A small brushed motor needs a pinion on its 2 mm shaft, which has a fine 2.06 mm knurl, to drive a crown gear at right angles in a toy gearbox. From the crown's axis, the shaft's tip is 5.2 mm away and the motor's nose 12.1 mm; the crown has 26 module 0.5 face teeth at 6.3 to 7.45 mm radius, their tips 1.7 mm and roots 2.75 mm below the motor's axis, and a hub gear of 3.4 mm radius in its middle. It must turn 3.25 times as fast as the crown, at up to 9,600 rpm and 2.8 mN m, without slipping on the shaft, and we use 500,000 a year.

The ratio gives 26/3.25 = 8 teeth. So few teeth have weak roots, so they are shifted by +0.35. The tip circle is held to 5.2 mm, which dips 0.9 mm into the crown and leaves 0.15 mm at its roots.

The pinion runs from 4 to 9 mm from the crown's axis. That covers the face teeth at both ends and clears the hub gear by 0.6 mm.

Only 0.57 mm of wall stands between bore and tooth roots, so a weld line there could split under the press fit. The free end is closed by 1 mm of acetal, and a single gate in its middle fills the part evenly all round. The bore is 1.96 mm, held between 1.93 and 2.00 mm, so even the widest one grips the knurl by 0.06 mm. Injection moulding makes teeth and blind bore together.

CAD program (CadQuery, mm):

```python
"""Motor pinion. Pressed on the motor's shaft; its free end is closed, and takes the gate.

The free end lies at z = 0, 4 mm from the crown's axis; z runs along the shaft toward the motor.
"""

import math
import cadquery as cq

SMALL_LEAD_IN = 0.2
MODULE = 0.5
PRESSURE_ANGLE = 20
BACKLASH = 0.08
MOTOR_SHIFT = 0.35
MOTOR_TEETH = 8
MOTOR_PINION_LENGTH = 5
MOTOR_PINION_D = 5.2
MOTOR_PINION_BORE = 1.96
MOTOR_PINION_END = 1


def polar(radius, angle):
    return radius * math.cos(angle), radius * math.sin(angle)


def bore(diameter, foot, top, lead):
    """The room of a hole on the z axis: it has its diameter at top, and widens toward a lead-in at foot."""
    r, step = diameter / 2, math.copysign(lead, top - foot)
    return (
        cq.Workplane("XZ")
        .polyline([(0, foot), (r + lead, foot), (r, foot + step), (r, top), (0, top)])
        .close()
        .revolve(360, (0, 0), (0, 1))
    )


def spur_outline(teeth, shift, tip_d):
    """Involute teeth with round roots, the first one on +x."""
    alpha, pitch_r = math.radians(PRESSURE_ANGLE), MODULE * teeth / 2
    base_r, root_r = pitch_r * math.cos(alpha), pitch_r - MODULE * (1.25 - shift)
    tip_r = tip_d / 2
    start_r = max(base_r, root_r + 0.3 * MODULE)
    thickness = MODULE * (math.pi / 2 + 2 * shift * math.tan(alpha)) - BACKLASH / 2

    def half_angle(r):
        roll = math.acos(min(base_r / r, 1))
        return thickness / (2 * pitch_r) + math.tan(alpha) - alpha - math.tan(roll) + roll

    radii, pitch = [start_r + (tip_r - start_r) * f for f in (0, 0.45, 1)], 2 * math.pi / teeth
    outline = cq.Workplane("XY").moveTo(*polar(start_r, -half_angle(start_r)))
    for middle in (k * pitch for k in range(teeth)):
        rising = [polar(r, middle - half_angle(r)) for r in radii]
        falling = [polar(r, middle + half_angle(r)) for r in reversed(radii)]
        outline = (
            outline.threePointArc(rising[1], rising[2])
            .threePointArc(polar(tip_r, middle), falling[0])
            .threePointArc(falling[1], falling[2])
            .threePointArc(
                polar(root_r, middle + pitch / 2),
                polar(start_r, middle + pitch - half_angle(start_r)),
            )
        )
    return outline.close()


pinion = (
    spur_outline(MOTOR_TEETH, MOTOR_SHIFT, MOTOR_PINION_D)
    .extrude(MOTOR_PINION_LENGTH)
    .cut(bore(MOTOR_PINION_BORE, MOTOR_PINION_LENGTH, MOTOR_PINION_END, SMALL_LEAD_IN))
)

result = pinion
```
